Inside the control cabinet, four current transformer cables come down through the roof on the right and cross to terminals on the left. Halfway they need a support on the back wall, or they would hang loose in front of the wiring.

Take the wall's inner face as datum. The cables are 12 mm in diameter. They enter 42 mm from the wall and end at terminals 56 mm from it. At the support they should lie side by side, 90, 110, 130 and 150 mm from the wall, with their undersides 87 mm below the roof. Each must be tied down by itself with an ordinary cable tie. The wall is 3 mm steel sheet, painted after welding. To the left there is 120 mm of free space before the control panel, and more to the right.

The load is only the cables' own weight, a few newtons. We make 200 cabinets a year.

A bracket with one bend does this job: a foot on the wall and a level arm under the cables. At 200 a year it needs no tooling if it is laser cut from S235 sheet and bent once. It is welded to the wall and powder coated with the cabinet.

- **Arm:** 160 mm long, so the outermost cable, at 150 mm, still has 10 mm of metal beyond its centre.
- **Section:** 25 mm wide and 4 mm thick. With 6 N at 120 mm the bending stress is 720/67 = 11 MPa, so it stays level.
- **Foot:** it reaches 50 mm down the wall, which gives the weld a good height against tipping and leaves the space above the cables free.
- **Slots:** four, 10 x 4 mm, at 80, 100, 120 and 140 mm from the wall. Every cable lies between two slots, or between the last slot and the free end, so a tie can pass round it.

The bent arm is tumbled before welding, because sharp edges would cut into the cables' jackets.

CAD program (OpenSCAD, mm):

```openscad
// Cable arm. Stands out from the back wall, and carries the four current transformer cables on z = 0.

$fn = 96;
eps = 0.01;

TIE_SLOT = [10, 4];
STANDOFF_T = 4;
STANDOFF_H = 50;
ARM_L = 160;
ARM_W = 25;
ARM_PITCH = 20;

// Points of a quarter bend about the centre c, from angle a to angle b.
function arc(c, r, a, b, n = $fn / 4) =
    [for (k = [0 : n]) let (w = a + (b - a) * k / n) c + r * [cos(w), sin(w)]];

// The section of a bent sheet: t is the thickness, r is the inside radius.
module strip(h, l, t, r) {
    c = [-t - r, -t - r];
    polygon(concat(
        [[0, -h]],
        arc(c, r + t, 0, 90),
        [[-l, 0], [-l, -t]],
        arc(c, r, 90, 0),
        [[-t, -h]]
    ));
}

module slot(size) {
    hull()
        for (side = [-1, 1])
            translate([side * (size[0] - size[1]) / 2, 0])
                circle(d = size[1]);
}

difference() {
    rotate([90, 0, 90])
        linear_extrude(height = ARM_W, center = true)
            strip(STANDOFF_H, ARM_L, STANDOFF_T, STANDOFF_T);

    for (k = [1 : 4])
        translate([0, ARM_PITCH * k - ARM_L, -STANDOFF_T - eps])
            linear_extrude(height = STANDOFF_T + 2 * eps)
                slot(TIE_SLOT);
}
```
